A walking wind-up toy has its motor between two parallel side plates. This is the left plate, which closes the motor. Sizes in mm from the winding arbor's axis, rearward / up.

- Turning ends: arbor 1.8 diameter at 0/0; crankshaft 2.0 at 5.8/-9.58; three pivots of 1.2 at -2.33/10.96, -2.33/19.96 and 5.8/17.47.
- Fixed pins, 2.0 diameter: 5.8/26.42 and 0.6/28.1.
- The right plate sends over four straps, each ending in a tab 2.5 wide and 0.5 thick that folds over this plate. Their outer faces lie at -10.6 and 16.0 (both at height 7.0), and at heights -15.0 and 31.5 (both at -4.5).
- The body's rear wall, 0.3 thick, starts at 16.0. It has slots 3.2 high at heights -5.5 and 22.5, to hold the motor. Across, each slot runs from 0.3 inside this plate's inner face to 0.55 outside it.
- A leg swings 0.6 outside this plate's inner face.
- Largest bearing load: about 5 N, at the crankshaft.
- Lightly oiled, dry rooms; 50,000 a year.

The leg leaves 0.6 mm, so the plate is 0.5 mm DC01 sheet. It is stamped with all its holes in one blank, which keeps the gear centres true, then tumbled and zinc plated.

The shafts run straight in the sheet. At the crankshaft, 5 N on 2.0 x 0.5 mm is 5 MPa, low enough for an oiled plain hole. Holes for turning ends are 0.1 mm over size. Those for the two fixed pins are only 0.05 mm over, as they locate and don't turn.

The outline is a 26.6 x 46.5 mm rectangle with 2 mm corners that ends flush with the straps. Notches 0.8 mm deep and 2.6 mm wide, open at the edge, let the plate drop straight over the strap tabs.

Two tabs 3 mm wide grow from the rear edge. They pass through the body's slots and are folded flat behind the wall, so the motor needs no separate fasteners.

The part in CadQuery (millimetres):

```python
"""Motor cover. x runs rearward and y up; the arbor's axis lies at (-2, 47.5), not at the origin. The inner face is on z = 0, with the motor below it."""

from math import acos, cos, degrees, radians, sin
import cadquery as cq

TIN = 0.3  # tinplate of the shells
PLATE = 0.5  # steel of motor plates, wheels and legs
PLATE_BEND = 0.3
EDGE_R = 2  # edges of the drawn shells
TAB_W = 3
TAB_L = 2.2
SLOT_PLAY = 0.1  # of a strap tab in its notch, both sides together
TORSO_ROWS = [(0, 20, 2, 51, 3.2, 0.8), (9.4, 19.3, 2, 50.3, 1.8, 0.8), (12.3, 16.2, 2.4, 46, 0.5, 0.5)]
TORSO_D = TORSO_ROWS[-1][0] + EDGE_R
SHOULDER = (-1.4, 75.6)  # x, y
ROD_D = 2
LEG_Y = 3.8
MODULE, MAIN_TEETH, SECOND_TEETH, PINION_TEETH = 0.4, 48, 37, 8
FIRST_CENTRES = MODULE * (MAIN_TEETH + PINION_TEETH) / 2
SECOND_CENTRES = MODULE * (SECOND_TEETH + PINION_TEETH) / 2
GUIDE_RISE = 36
ARBOR = (-2, 47.5)  # x, y of its axis
SECOND_WAY, ESCAPE_WAY, PALLET_WAY, PALLET_CENTRES = 102, 90, -17, 8.5
CRANK_WAY = -degrees(acos((LEG_Y - ARBOR[0]) / FIRST_CENTRES))


def polar(radius, angle, about=(0, 0)):
    return about[0] + radius * cos(radians(angle)), about[1] + radius * sin(radians(angle))


CRANK = polar(FIRST_CENTRES, CRANK_WAY, ARBOR)
SECOND = polar(FIRST_CENTRES, SECOND_WAY, ARBOR)
ESCAPE = polar(SECOND_CENTRES, ESCAPE_WAY, SECOND)
PALLET = polar(PALLET_CENTRES, PALLET_WAY, ESCAPE)
GUIDE = (LEG_Y, CRANK[1] + GUIDE_RISE)
PIVOT_D = 1.2
GUIDE_D = 2
RUN_PLAY = 0.1
SLIDE = 0.05
CRANK_JOURNAL_D = 2
ARBOR_PIVOT_D = 1.8
FRAME_FRONT, FRAME_BACK, FRAME_BOTTOM, FRAME_TOP = -12.6, TORSO_D - TIN, 32.5, 79
STRAP_TAB_W = 2.5
STRAPS = [((FRAME_FRONT, 54.5), 180), ((FRAME_BACK, 54.5), 0), ((-6.5, FRAME_BOTTOM), -90), ((-6.5, FRAME_TOP), 90)]
MOTOR_TAB_Z = (42, 70)


def motor_tab(y):
    """A tab with round corners, bent down at the back edge to pass through the torso."""
    bend_x, outer_r = FRAME_BACK + TIN - PLATE_BEND, PLATE_BEND + PLATE
    return (
        cq.Workplane("XZ", origin=(0, y + TAB_W / 2, 0))
        .moveTo(FRAME_BACK - 1, 0)
        .lineTo(bend_x, 0)
        .tangentArcPoint((PLATE_BEND, -PLATE_BEND))
        .line(0, -TAB_L)
        .line(PLATE, 0)
        .line(0, TAB_L)
        .tangentArcPoint((-outer_r, outer_r))
        .lineTo(FRAME_BACK - 1, PLATE)
        .close()
        .extrude(TAB_W)
        .edges("|X and <Z")
        .fillet(1)
    )


cover = (
    cq.Workplane("XY")
    .box(FRAME_BACK - FRAME_FRONT, FRAME_TOP - FRAME_BOTTOM, PLATE, centered=False)
    .edges("|Z")
    .fillet(2)
    .translate((FRAME_FRONT, FRAME_BOTTOM, 0))
)

for at, way in STRAPS:
    notch = cq.Workplane("XY").box(2 * (PLATE + PLATE_BEND), STRAP_TAB_W + SLOT_PLAY, 4 * PLATE)
    cover = cover.cut(notch.rotate((0, 0, 0), (0, 0, 1), way).translate((*at, 0)))

for at, d in (
    (CRANK, CRANK_JOURNAL_D + RUN_PLAY),
    (SECOND, PIVOT_D + RUN_PLAY),
    (ESCAPE, PIVOT_D + RUN_PLAY),
    (PALLET, PIVOT_D + RUN_PLAY),
    (ARBOR, ARBOR_PIVOT_D + RUN_PLAY),
    (GUIDE, GUIDE_D + SLIDE),
    (SHOULDER, ROD_D + SLIDE),
):
    cover = cover.pushPoints([at]).circle(d / 2).cutThruAll()

for y in MOTOR_TAB_Z:
    cover = cover.union(motor_tab(y))

result = cover
```
